Outside the bed of a punch press runs a rail with rollers, on which the moving side tables rest; three arms on each side carry that rail from the bed. Taking the bed's top and outer edge as datum, the rail's inner face is 166 mm outward and covers heights from −1.5 to 98.5 mm, and the bed offers an M12 thread 30 mm inward; guide blocks run from 70 mm inward, and the saddle passes 50 mm above the bed. Design each arm for a whole side table and the heaviest sheet, (90 + 79 kg) × 9.81 = 1.7 kN, at the rollers 208 mm outward, and it should hardly sag, since that would tilt the table. The machines built in a year take 360 arms.

A short, stiff cantilever is wanted, under a saddle that leaves 50 mm of height. A piece of 60 x 30 mm bright flat bar does this with a saw cut at each end and one hole. S235 is enough, and it welds well to the rail.

- **Strength:** at the bed's edge the bar sees 1700 × 208 / (60 × 30² / 6) = 39 N/mm².
- **Stiffness:** it sags about 0.2 mm at the rollers under that load. The thickness counts by its cube, so 20 mm bar would sag more than three times as much.
- **Room:** 30 mm of thickness leaves 20 mm under the saddle.
- **Length:** 221 mm, from the rail's face to 55 mm inside the bed's edge, which stays 15 mm clear of the guide blocks.
- **Hole:** 13.5 mm for an M12 screw. With 30 mm from screw to edge, the screw holds 1.7 × 208 / 30 = 12 kN.

CAD program (CadQuery, mm):

```python
"""Rail arm. The origin is the screw's hole on the bed's top, 30 mm inside the bed's outer edge; y points outward to the rail, z up."""

import cadquery as cq

HALF = 580  # half the width over the machine's covers; the rail's inner face lies 14 inside it, and the screw's hole 370 from the machine's middle

result = (
    cq.Workplane("XY", origin=(0, -25, 0))
    .box(60, HALF - 14 - 370 + 25, 30, centered=(True, False, False))
    .faces(">Z")
    .workplane(origin=(0, 0, 30))
    .hole(13.5)
)
```
